The yoke carries the wrist of a desktop haptic arm at the end of its forearm tube, from one side only. Sizes are from the point where the tilt axis crosses the tube's axis. The tube, 10 mm outside and 8 mm inside, ends 52 mm behind it and has a 2 mm cross hole 5 mm from its end. The wrist swings 60° both ways; it sweeps a radius of 43.5 mm and reaches 15 mm to the yoke's side. There its 5 mm journal takes two 5 × 13 × 4 bearings, with inner rings from 16.1 to 24.1 mm along the tilt axis and outer rings 0.1 mm further apart. An 8 mm stud on the wrist, 21 mm from the tilt axis, swings beside the yoke's arm and reaches 20.3 mm along that axis. A link's 9.5 mm eye turns on it from 21.1 mm outward; the link's 6.6 mm shank runs back parallel to the tube, to 15 mm behind the eye's centre, and a 5 mm rod goes on from there. The wrist's centre carries up to 7.9 N in any direction. 60 a year.

The sweep sets the shape. A collar round the tube ends 50 mm behind the axis, 6.5 mm clear of the wrist. From there an arm steps out and runs forward 15.5 mm from the tube's axis, 0.5 mm beside the wrist.

The arm is 8 mm wide because the link's stud comes to 10.5 − 4 = 6.5 mm from the middle at full tilt, which leaves 2.5 mm. At 3.5 mm thick it bends about 0.11 mm under 7.9 N sideways.

Both bearings share one 13.02 mm seat, bored from outside against a 0.6 mm lip and sized for retaining compound. The boss is 15 mm, because the link's shank passes it by only 0.4 mm at full tilt the other way, so its wall is only 1 mm; I use 7075 so that this wall and the slim arm stand a knock. The yoke is milled from one block.

The tube sits 10 mm deep in the 13 mm collar. A 2 mm cross pin keeps the tilt axis at its angle.

The part in CadQuery (millimetres):

```python
"""Yoke."""

import cadquery as cq

LEAD = 0.3
CLOSE = 0.02
B695 = (5, 13, 4, 7.6)
PRELOAD = 0.1
PITCH_PIN = 2
TUBE_D, TUBE_WALL, TUBE_PIN_IN = 10, 1, 5
COLLAR_D, COLLAR_Z, COLLAR_SOCKET, YOKE_W, YOKE_Y, YOKE_KNEE, YOKE_BOSS_D = 13, (-62, -50), 10, 8, (15.5, 19), -46, 15
YOKE_LIP = 0.6
PIVOT_Y = YOKE_Y[0] + YOKE_LIP
PIVOT_TOP = PIVOT_Y + 2 * B695[2]
YOKE_TOP = PIVOT_TOP + PRELOAD


def bore(body, plane, d, depth, lead):
    """A blind bore into the plane, with a 45 degree lead at its mouth."""
    return body.copyWorkplane(plane).cskHole(d, d + 2 * lead, 90, depth)


def cross_hole(d, through, z):
    """A hole for a spring pin, right across a shaft or hub."""
    return cq.Workplane("YZ", origin=(0, 0, z)).circle(d / 2).extrude(through, both=True)


(back, front), (under, over) = COLLAR_Z, YOKE_Y

arm = (
    cq.Workplane("YZ")
    .polyline([
        (0, back + 2),
        (COLLAR_D / 2, back + 2),
        (over, YOKE_KNEE - 2),
        (over, 0),
        (under, 0),
        (under, YOKE_KNEE + 2),
        (COLLAR_D / 2 + 2, front),
        (0, front),
    ])
    .close()
    .extrude(YOKE_W / 2, both=True)
    .edges(cq.selectors.BoxSelector(
        (-1, COLLAR_D / 2 + 1.5, front - 0.5),
        (1, under + 0.5, YOKE_KNEE + 2.5),
    ))
    .fillet(4)
)

collar = (
    cq.Workplane("XY", origin=(0, 0, back))
    .circle(COLLAR_D / 2)
    .extrude(front - back)
    .union(
        cq.Workplane("XY", origin=(0, 0, back))
        .rect(COLLAR_D, COLLAR_D / 2)
        .extrude(front - back)
        .translate((0, COLLAR_D / 4, 0))
    )
)

boss = (
    cq.Workplane("XZ", origin=(0, YOKE_TOP, 0))
    .circle(YOKE_BOSS_D / 2)
    .extrude(YOKE_TOP - under)
)

yoke = arm.union(collar).union(boss)

boss_face = cq.Workplane("ZX", origin=(0, YOKE_TOP, 0))
yoke = bore(yoke, boss_face, B695[1] + CLOSE, YOKE_TOP - PIVOT_Y, LEAD)
yoke = yoke.copyWorkplane(boss_face).hole(B695[1] - 1.5, YOKE_TOP - under)

collar_face = cq.Workplane("YX", origin=(0, 0, back))
yoke = bore(yoke, collar_face, TUBE_D + 0.1, COLLAR_SOCKET, LEAD)
yoke = yoke.copyWorkplane(collar_face).hole(TUBE_D - 2 * TUBE_WALL, front - back)

yoke = yoke.cut(cross_hole(PITCH_PIN, COLLAR_D, back + COLLAR_SOCKET - TUBE_PIN_IN))

result = yoke
```
